The shaft carries a fixture hub on top of a glue dispenser's spindle and is driven by a gear below. Let z = 0 be the top face of the upper bearing.

- Bearings: two 6202, 15 mm bore, at z -11 to 0 and -46 to -35, with a loose spacer between.
- Gear: 14 mm bore, z -64 to -46, keyway for a 5 x 5 key.
- Nut: M12x1.25 lock nut under the gear, 14.4 mm long; it clamps gear, bearings and spacer.
- Housing: a 26 mm hole surrounds the shaft from z 0 to 5.5.
- Hub: 20 H7 bore, z 6 to 32, two M5 set screws at z 20, 90 degrees apart. Its top 5 mm stays empty for the fixture's spigot, which an M6 screw draws down into the shaft.

Peak torque is 3.4 N m, at up to 180 rpm. The hub may run out by 0.05 mm. 200 a year.

Bearings, gear and nut go on from below, so the diameters step down from a collar: 15 k6 for the bearings, 14 for the gear, then M12. I turn it from C45, mill the key seat and flats, and grind the three seats between centres so that they share one axis. Nickel keeps off rust, and goes on before the grinding: a coat of 5 microns would thicken a finished seat by 10, and the hub's least clearance is 7. Oil protects the seats, which the grinding leaves bare.

With a plain lower end and no cone in the M6 hole, the shaft would have no centres to grind it between. So the lower end has a 60-degree centre hole, 5 mm across, with a 2.5 mm pilot that clears the centre's tip, and the mouth of the M6 hole has a 60-degree countersink, 8 mm across. The countersink takes 1.7 mm of the 12 mm of thread and leaves 10.

The bearing seat stops 0.5 mm inside the lower bearing, so the gear's boss clamps the ring and not the shaft's step. The collar starts at 21 mm, to touch only the inner ring, then widens to 24 mm and narrows the gap in the housing to 1 mm.

The hub seat is ground to g5. In an H7 bore the clearance is 37 microns at most, so the set screws can't cause 0.05 mm of runout. They bear on flats 0.7 mm deep, where their burrs won't jam the hub.

At the key seat, taking a core of only 11 mm, 3.4 N m gives 13 MPa. The top ends 5 mm below the hub's and is tapped M6.

CAD program (build123d, mm):

```python
"""Spindle shaft."""

from math import cos, radians, sin
from typing import NamedTuple
from build123d import *

UP = (0, 0, 1)
DOWN = (0, 0, -1)
ORIGIN = (0, 0, 0)
COARSE = {3: 0.5, 4: 0.7, 5: 0.8, 6: 1, 8: 1.25, 10: 1.5}
LEAD_IN = 0.5
DRILL_POINT = 0.3  # of the diameter, at 118 degrees


class Drilling(NamedTuple):
    """A hole from its mouth inward."""

    at: tuple
    way: tuple
    d: float
    depth: float
    through: bool = False
    flat: bool = False
    fit: bool = False
    lead: float = 0
    tap: float = 0
    pitch: float = 0
    tap_depth: float = 0
    sink_d: float = 0
    sink: float = 0


def tapped(size, at, way, depth, through=False, pitch=0):
    pitch = pitch or COARSE[size]
    drilled = depth if through else round(depth + 2.5 * pitch, 1)
    return Drilling(at, way, round(size - pitch + 0.001, 1), drilled, through, tap=size, pitch=pitch, tap_depth=depth)


def polar(r, angle, z=0):
    return (r * cos(radians(angle)), r * sin(radians(angle)), z)


BOX_H = 130
FOOT_H = 15
SHEET = 1.5
DECK_Z = FOOT_H + BOX_H
STIFFENER_T = 8
STIFFENER_Z = DECK_Z - SHEET - STIFFENER_T
COLLAR_H = 15
BEARING_BORE = 15
BEARING_W = 11
SPACER_L = 24
UPPER_BEARING_Z = DECK_Z + COLLAR_H - BEARING_W
LOWER_BEARING_Z = UPPER_BEARING_Z - SPACER_L - BEARING_W
HOUSING_NECK_H = 5.5
COLLAR_TOP = DECK_Z + COLLAR_H - STIFFENER_Z
HOUSING_TOP = COLLAR_TOP + HOUSING_NECK_H
HUB_Z = STIFFENER_Z + HOUSING_TOP + 0.5
HUB_H = 26
HUB_BORE = 20
HUB_RECESS, HUB_SET_Z, HUB_SET_ANGLES = 5, 14, (0, 90)
GEAR_L = 18
GEAR_BORE = 14
GEAR_Z = LOWER_BEARING_Z - GEAR_L
KEY_W = 5
KEY_L = 12
KEY_SEAT_DEPTH = 3
SHAFT_Z = UPPER_BEARING_Z + BEARING_W
SHAFT_TOP = HUB_Z + HUB_H - HUB_RECESS - SHAFT_Z
SHAFT_COLLAR = HUB_Z - SHAFT_Z
JOURNAL_END, GEAR_SEAT_END = LOWER_BEARING_Z + 0.5 - SHAFT_Z, GEAR_Z + 1.5 - SHAFT_Z
SHAFT_THREAD = 12
SHAFT_END = GEAR_Z - 17 - SHAFT_Z
JOURNAL_D = BEARING_BORE + 0.01  # k6
HUB_SEAT_D = HUB_BORE - 0.01  # g5
SHAFT_STEPS = [(SHAFT_THREAD, SHAFT_END, GEAR_SEAT_END), (GEAR_BORE - 0.03, GEAR_SEAT_END, JOURNAL_END), (JOURNAL_D, JOURNAL_END, 0),
               (21, 0, 2), (24, 2, SHAFT_COLLAR), (HUB_SEAT_D, SHAFT_COLLAR, SHAFT_TOP)]
SHAFT_RELIEF = (10.2, GEAR_SEAT_END - 2.5, GEAR_SEAT_END)
KEY_Z = (GEAR_SEAT_END + JOURNAL_END) / 2
SHAFT_FLAT, SHAFT_FLAT_W = 9.3, 8
SHAFT_HOLE = tapped(6, (0, 0, SHAFT_TOP), DOWN, 12)
SHAFT_PILOT = Drilling((0, 0, SHAFT_END), UP, 2.5, 5)  # clears the tip of the lower centre
SHAFT_CENTRES = [(5, SHAFT_END, UP), (8, SHAFT_TOP, DOWN)]  # 60-degree cones to grind the seats between: width, z and way in


def slab(w, h, z0, z1, r=0, at=((0, 0),), mode=Mode.ADD, plane=Plane.XY):
    """Rectangles w x h with corner radius r, extruded from z0 to z1."""
    with BuildSketch(plane.offset(z0)) as outline:
        with Locations(*at):
            RectangleRounded(w, h, r) if r else Rectangle(w, h)
    extrude(outline.sketch, z1 - z0, dir=plane.z_dir, mode=mode)


def turned(profile, at=ORIGIN, way=UP, mode=Mode.ADD):
    """Revolves a profile of (diameter, length along the axis), closed over the axis."""
    axis = Plane(at, z_dir=way)
    points = [(0, profile[0][1]), *[(d / 2, z) for d, z in profile if d], (0, profile[-1][1])]
    with BuildSketch(Plane(at, axis.x_dir, -axis.y_dir)) as section:
        Polygon(*dict.fromkeys(points), align=None)
    revolve(section.sketch, Axis(at, way), mode=mode)


def stepped(steps, edge=LEAD_IN):
    """The profile of a row of (diameter, from, to), with every outside corner chamfered."""
    sizes, profile = [0, *[d for d, _, _ in steps], 0], []
    for (d, z0, z1), before, after in zip(steps, sizes, sizes[2:]):
        a, b = min(edge, (d - before) / 4), min(edge, (d - after) / 4)
        profile += [(d - 2 * a, z0), (d, z0 + a)] if a > 0 else [(d, z0)]
        profile += [(d, z1 - b), (d - 2 * b, z1)] if b > 0 else [(d, z1)]
    return profile


def groove(d, z0, z1):
    """An outside groove down to diameter d."""
    with BuildSketch(Plane.XY.offset(z0)) as ring:
        Circle(d)
        Circle(d / 2, mode=Mode.SUBTRACT)
    extrude(ring.sketch, z1 - z0, mode=Mode.SUBTRACT)


def drill(holes):
    for h in holes:
        mouth = h.tap or h.d
        profile = [(h.sink_d, 0), (h.sink_d, h.sink)] if h.sink else []
        profile += [(mouth + 2 * h.lead, h.sink), (mouth, h.sink + h.lead)]
        if h.through:
            profile += [(mouth, h.depth - h.lead), (mouth + 2 * h.lead, h.depth)]
        else:
            profile += [(mouth, h.tap_depth), (h.d, h.tap_depth)] if h.tap else []
            profile += [(h.d, h.depth), (0, h.depth + (0 if h.flat else DRILL_POINT * h.d))]
        turned(profile, h.at, h.way, Mode.SUBTRACT)


with BuildPart() as shaft:
    turned(stepped(SHAFT_STEPS))
    groove(*SHAFT_RELIEF)
    drill([SHAFT_HOLE, SHAFT_PILOT])
    for d, z, way in SHAFT_CENTRES:
        turned([(d, 0), (0, d * cos(radians(30)))], (0, 0, z), way, Mode.SUBTRACT)
    with BuildSketch(Plane.YZ.offset(GEAR_BORE / 2 - KEY_SEAT_DEPTH)):
        with Locations((0, KEY_Z)):
            SlotOverall(KEY_L, KEY_W, rotation=90)
    extrude(amount=KEY_SEAT_DEPTH, mode=Mode.SUBTRACT)
    for a in HUB_SET_ANGLES:
        slab(HUB_BORE, SHAFT_FLAT_W, SHAFT_FLAT, HUB_BORE, mode=Mode.SUBTRACT, plane=Plane((0, 0, SHAFT_COLLAR + HUB_SET_Z), polar(1, a + 90), polar(1, a)))

result = shaft.part
```
